- Purpose: clamp a glue nozzle to the end of a valve's stub, and release it for cleaning.
- Datum: the stub's lower end.
- Stub: hardened stainless steel, M10 x 1, threaded from the datum up to 7, where a fixed plate begins.
- Nozzle: flange 8.5 across and 3 thick, pressed against the stub's end; below it a 5 mm shank hangs down.
- Glue at 7 bar pushes the flange down with about 40 N; spanner force comes on top.
- Works at up to 150 °C, smeared with setting glue, and is undone often with a common spanner.
- 300 a year.

Six flats and a stepped hole are all this job asks, so the nut is sawn from brass hexagon bar, drilled, tapped and faced. Brass is also softer than the hardened stub: if glue or dirt damages a thread, the cheap nut suffers first.

The bar is 15 across flats, which leaves 2.5 mm beside the M10 thread. The nut is 11 long. It reaches 6 up the stub, about six turns, and stays 1 below the fixed plate, so it can be tightened fully.

Inside, the thread runs 1.4 past the stub's end and a 9 mm bore continues round the nozzle's 8.5 mm flange. The floor lies 3 below the datum and presses on the flange. It is 2 thick, with a 5.1 mm hole for the shank.

The model, in CadQuery:

```python
"""Nozzle nut. The datum, the stub's lower end, lies at z = -18; z points up."""

import math
import cadquery as cq

SEAT_END = -18
NOZZLE_THREAD = (10, 1)
NUT_AF = 15
NUT_Z = (-23, -12)
NOZZLE_D = 5

NOZZLE_FLANGE = (8.5, SEAT_END - 3)
NUT_THREAD_END = SEAT_END - 1.4

d, pitch = NOZZLE_THREAD
nut = (
    cq.Workplane("XY", origin=(0, 0, NUT_Z[0]))
    .polygon(6, 2 * NUT_AF / math.sqrt(3))
    .extrude(NUT_Z[1] - NUT_Z[0])
    .faces(">Z").workplane().hole(d, NUT_Z[1] - NUT_THREAD_END)
    .faces(">Z").workplane().hole(d - pitch, NUT_Z[1] - NOZZLE_FLANGE[1])
    .faces(">Z").workplane().hole(NOZZLE_D + 0.1)
)

result = nut
```
